- Fills the neck between a lamp holder and a screw-in socket adapter, which together carry a projector head at the end of an arm.
- Datum: the holder's lower face, 24 mm across. Its E14 thread is 20 mm deep.
- The adapter's E14 stem, 14 mm in diameter and 28 mm long, rises from a shoulder 24 mm across and is threaded over its last 18 mm.
- The adapter must screw up tight and stay so while the arm moves. The head bends the joint with about 0.3 N m.
- A 2.5 mm cable tie must find a place round the neck.
- Neither bought part is to be altered. In plain view, indoors. Two lamps a year.

The adapter's stem is plain for its first 10 mm, and at 14 mm across that part can't enter the holder's thread, which is only about 12.4 mm wide inside its crests. Screwed in alone, the stem would stop there with its shoulder 10 mm in the air, and nothing would clamp. The collar is there to fill that gap, so that the two faces pull tight on it. At 10 mm it would have nothing to spare: the thread would end right at the holder's face, and a collar a tenth short would stay loose while the stem jams. So it is 11 mm long, which keeps the plain part 1 mm short of the holder and still leaves 17 mm of thread engaged. It shouldn't be longer: the holder's lock screw sits 16.5 mm above that face, only half a millimetre short of the stem's end.

It is a plain ring, turned and bored from 6061 bar, then tumbled because it stays in view. The bore of 14.5 mm passes the thread. The outside is 22 mm, just inside the 24 mm faces, which gives the joint nearly their whole width against bending. The small step at each end also keeps the cable tie from sliding off the neck.

Metal rather than plastic, because a collar that creeps would let the thread work loose.

CAD program (FreeCAD, mm):

```python
"""Socket collar. z = 0 is the end on the adapter's shoulder; the end at NECK_H meets the holder's lower face."""

import FreeCAD as App
import Part
from FreeCAD import Vector

EDGE_BREAK = 0.3
E14 = 14
NECK_D = 22
NECK_H = 11  # 1 more than the stem's plain part, which would jam in the holder's thread

d = NECK_D
bore = E14 + 0.5
length = NECK_H

part = Part.makeCylinder(d / 2, length)
part = part.cut(Part.makeCylinder(bore / 2, length + 2, Vector(0, 0, -1)))
rims = [e for e in part.Edges if abs(e.CenterOfMass.z - length) < 1e-3]
part = part.makeChamfer(EDGE_BREAK, rims)

result = part
Part.show(result)
```
